Behind a slot die stands a row of 34 adjusting screws, 37.5 mm apart, and each turns in a bronze hexagon nut that must be held still against the die's rear face. The nut is 13 across flats and 9 thick. It has to be clamped at whatever angle the fitter leaves it, since that angle sets the screw's stop. From the screw axis, the face has M4 threads 12 above and 12 below, and a ledge begins 21 above. The screw is 8 mm in diameter, and the end of its 6 mm long wrench hexagon never comes nearer than 21 to the face. It pushes the nut outward with up to 1.2 kN. Solvent drips are normal. At 30 dies a year we need 1,020.

The nut's corners measure 15.0 mm across, so a slot 15.5 mm wide accepts it at any angle and friction does the holding. The slot is 8.8 mm deep and open at both sides, which one milling pass cuts. The feet end 0.2 mm short of the die face, so the two M4 screws clamp the nut and not the yoke.

Over the nut is a 6 mm bridge with an 8.5 mm bore. At 2 N m each M4 screw pulls 2.5 kN, 5.5 mm outside the nut, and only 5.5 mm of width is left beside the bore: bending is roughly 400 to 600 MPa, depending on where the nut bears. 17-4PH yields near 1,000 MPa and resists solvent.

The yoke reaches 15 mm from the face, so the whole 6 mm hexagon stays outside for the wrench at full stroke. It is 36 mm tall, which stays under the ledge, and 14 mm wide. Screw heads are sunk 4.5 mm.

The part in build123d (millimetres):

```python
"""Yoke. The die's rear face is z = 0, z runs outward along the screw axis, and x runs up the face."""

from build123d import *

UP = (0, 0, 1)
DOWN = (0, 0, -1)
FORE = (1, 0, 0)
CLEAR = {4: 4.5, 5: 6, 6: 6.6, 8: 9, 10: 11, 12: 13.5}
COUNTERBORE = {4: 8, 5: 10, 6: 11, 8: 14, 12: 20}
YOKE_H, YOKE_W, YOKE_T, YOKE_HOLES, YOKE_BORE, YOKE_SINK = 36, 14, 15, 24, 8.5, 4.5
NUT_T = 9
NUT_ROOM = 15.5
YOKE_GAP = 0.2
EDGE = 1


def row(count, pitch):
    return [(k - (count - 1) / 2) * pitch for k in range(count)]


ABOVE, BELOW = (Align.CENTER, Align.CENTER, Align.MIN), (Align.CENTER, Align.CENTER, Align.MAX)


def facing(places, direction, sink=0):
    """Locations whose -z points in the direction, as a screw's shank does."""
    return [Plane(place, UP if direction[0] else FORE, -Vector(direction)).location * Pos(0, 0, -sink) for place in places]


def drill(places, direction, diameter, depth):
    with Locations(facing(places, direction)):
        Cylinder(diameter / 2, depth, align=BELOW, mode=Mode.SUBTRACT)


def seat(places, direction, size, depth, grip):
    drill(places, direction, COUNTERBORE[size], depth)
    drill(places, direction, CLEAR[size], depth + grip)


with BuildPart() as yoke:
    with BuildSketch(Plane.XY.offset(YOKE_GAP)):
        RectangleRounded(YOKE_H, YOKE_W, EDGE)
    extrude(amount=YOKE_T - YOKE_GAP)
    Box(NUT_ROOM, YOKE_W, NUT_T, align=ABOVE, mode=Mode.SUBTRACT)
    Hole(YOKE_BORE / 2)
    seat([(x, 0, YOKE_T) for x in row(2, YOKE_HOLES)], DOWN, 4, YOKE_SINK, YOKE_T)

result = yoke.part
```
